- Covers the battery on the flank of an artificial knee, and keeps out rain and falls. Datum: the frame's flat flank, at the cell's centre.
- The cell is a soft pouch, 42 × 30 mm, and stands 7.5 mm out of the flank. Nothing may press on it.
- Round it lies a rubber frame gasket, 48 × 36 mm outside, 2.5 mm wide and 2 mm thick, to be squeezed to 1.75 mm.
- Four M2 × 8 cap screws go into 5 mm deep threads in the flank, at ±27.2 mm along and ±9 mm across.
- Two leads, 1.1 mm thick, leave side by side over one long edge, 9.5 mm from the middle.
- A soft outer cover allows 10 mm of height.
- The wearer may fall on this side. Clinics open it to change the cell. 500 a year.

A fall must go into the frame and never into the pouch. So the case stands metal on metal on its two ends, each about 6 mm long, and its roof clears the cell by 0.8 mm. The same two feet set the gasket's squeeze: the rim between them lies 1.75 mm off the flank, however hard the screws are tightened.

Height is short, so the roof is 1.2 mm thick and the whole case 9.5 mm high. Milled 7075 is stiff enough at that thickness, where a plastic roof would have to be thicker. The side walls are 2.5 mm, as wide as the gasket.

The screw heads are sunk to 3.5 mm above the flank, which leaves 4.5 mm of thread in the frame. A notch 2.5 mm wide and 1.3 mm high lets both leads out, bedded in silicone.

Outline, rim and hollow are milled from below, then the top with its 1 mm chamfer.

The part in CadQuery (millimetres):

```python
"""Cell case. It stands on the frame by its two ends and clears the cell by 0.8, so that a fall on the flank passes the cell by."""

import cadquery as cq

GASKET_WALL = 2.5
CELL_LEADS = -9.5
LEAD_NOTCH = (2.5, 1.3)
CASE, CASE_LEVELS, CASE_SCREWS, CASE_END, CASE_SEAT, CASE_EDGE = (48, 36, 5.1), (1.75, 8.3, 9.5), [(x, y) for x in (-27.2, 27.2) for y in (-9, 9)], 30.4, 3.5, 1

length, width, r = CASE
rim, roof, top = CASE_LEVELS

case = (
    cq.Workplane("XY")
    .rect(2 * CASE_END, width)
    .extrude(top)
    .edges("|Z")
    .fillet(r)
    .faces(">Z")
    .edges()
    .chamfer(CASE_EDGE)
)

clearance = cq.Workplane("XY").rect(length + 2 * 0.3, 2 * width).extrude(rim)
cavity = (
    cq.Workplane("XY", origin=(0, 0, rim))
    .rect(length - 2 * GASKET_WALL, width - 2 * GASKET_WALL)
    .extrude(roof - rim)
    .edges("|Z")
    .fillet(r - GASKET_WALL)
)
notch = (
    cq.Workplane("XY", origin=(CELL_LEADS, -width / 2, rim))
    .rect(LEAD_NOTCH[0], width)
    .extrude(LEAD_NOTCH[1])
)  # both leads lie here, bedded in silicone

case = case.cut(clearance).cut(cavity).cut(notch)

result = (
    case.copyWorkplane(cq.Workplane("XY", origin=(0, 0, top)))
    .pushPoints(CASE_SCREWS)
    .cboreHole(2.2, 4.2, top - CASE_SEAT)
)
```
